A strap reel clamps its coil with a hand nut on a threaded hub. For wide coils the hub needs a removable extension, 600 a year. Distances run from the hub's front end. Behind it, the hub has a plain 31.9 mm nose with a 30.5 mm neck, 10 mm wide, centred 9 mm back; a 1 3/8-12 thread runs from 18 to 64 mm back. Ahead of it, a fixed spindle tip stands out 12.2 mm, with a 28 mm washer and a cross pin 25.4 mm long, and must not be touched. The outer disc has a 35.7 mm hole that the extension must centre. The nut, 18 mm high with the hub's thread, seats 33 mm ahead for the narrowest coil and 106 mm for the widest. Anything thicker than the disc's hole must end within 30 mm. Disc and half a coil weigh 395 N. Undoing the nut must not unscrew the extension. It is handled outdoors.

The extension is a coupler and a rod turned from one bar. Nothing is welded to it, so it can be free-cutting steel, 11SMnPb30, zinc plated.

The coupler is 54 mm across and 69 mm long. Its thread takes 30 mm of the hub's thread, and its floor, 48 mm deep, seats on the hub's end. Beyond that a 30 mm bore runs 15 mm further, which clears the spindle tip by 2.8 mm and the cross pin by about 2 mm at each end. The coupler ends 21 mm ahead of the hub, inside the 30 mm limit.

A 5/16-18 set screw, 39 mm from the open end, bites the hub's neck. The extension then stays put when the nut is undone, and the hub's thread isn't marked.

The rod's thread starts 26 mm ahead of the hub after a 5 mm relief and ends at 130 mm, 6 mm past the nut on the widest coil. With 395 N on the rod, bending at the relief is about 11 MPa.

CAD program (CadQuery, mm):

```python
"""Rod extension. z = 0 is the coupler's open end, 48 mm behind the hub's front end, and z runs forward."""

import cadquery as cq

IN = 25.4
EDGE = 1
THREAD_EDGE = 1.5
ROD_D = 1.375 * IN
HUB_THREAD = 82
HUB_L = 100
NECK_AT = (HUB_THREAD + HUB_L) / 2
COUPLER_D, COUPLER_L, COUPLER_THREAD, COUPLER_BORE, COUPLER_DEPTH = 2.125 * IN, 69, 34, 33, 48  # its floor seats on the hub's nose
TIP_ROOM_D, TIP_ROOM_DEPTH = 30, 63  # clears the spindle's tip, washer and pin
EXTENSION_L = 178
RELIEF_D = 31.5
RELIEF_W = 5
SET_D = 5 / 16 * IN
SET_AT = COUPLER_DEPTH - HUB_L + NECK_AT

extension = (
    cq.Workplane("XY")
    .circle(COUPLER_D / 2)
    .extrude(COUPLER_L)
    .edges("%CIRCLE")
    .chamfer(EDGE)
    .faces(">Z")
    .workplane()
    .circle(RELIEF_D / 2)
    .extrude(RELIEF_W)
    .faces(">Z")
    .workplane()
    .circle(ROD_D / 2)
    .extrude(EXTENSION_L - COUPLER_L - RELIEF_W)
    .faces(">Z")
    .edges()
    .chamfer(THREAD_EDGE)
)

extension = (
    extension.faces("<Z")
    .workplane()
    .hole(ROD_D, COUPLER_THREAD)
    .faces("<Z")
    .workplane()
    .hole(COUPLER_BORE, COUPLER_DEPTH)
    .faces("<Z")
    .workplane()
    .hole(TIP_ROOM_D, TIP_ROOM_DEPTH)
)

set_hole = cq.Workplane("ZX", origin=(0, 0, SET_AT)).circle(SET_D / 2).extrude(COUPLER_D)

result = extension.cut(set_hole)
```
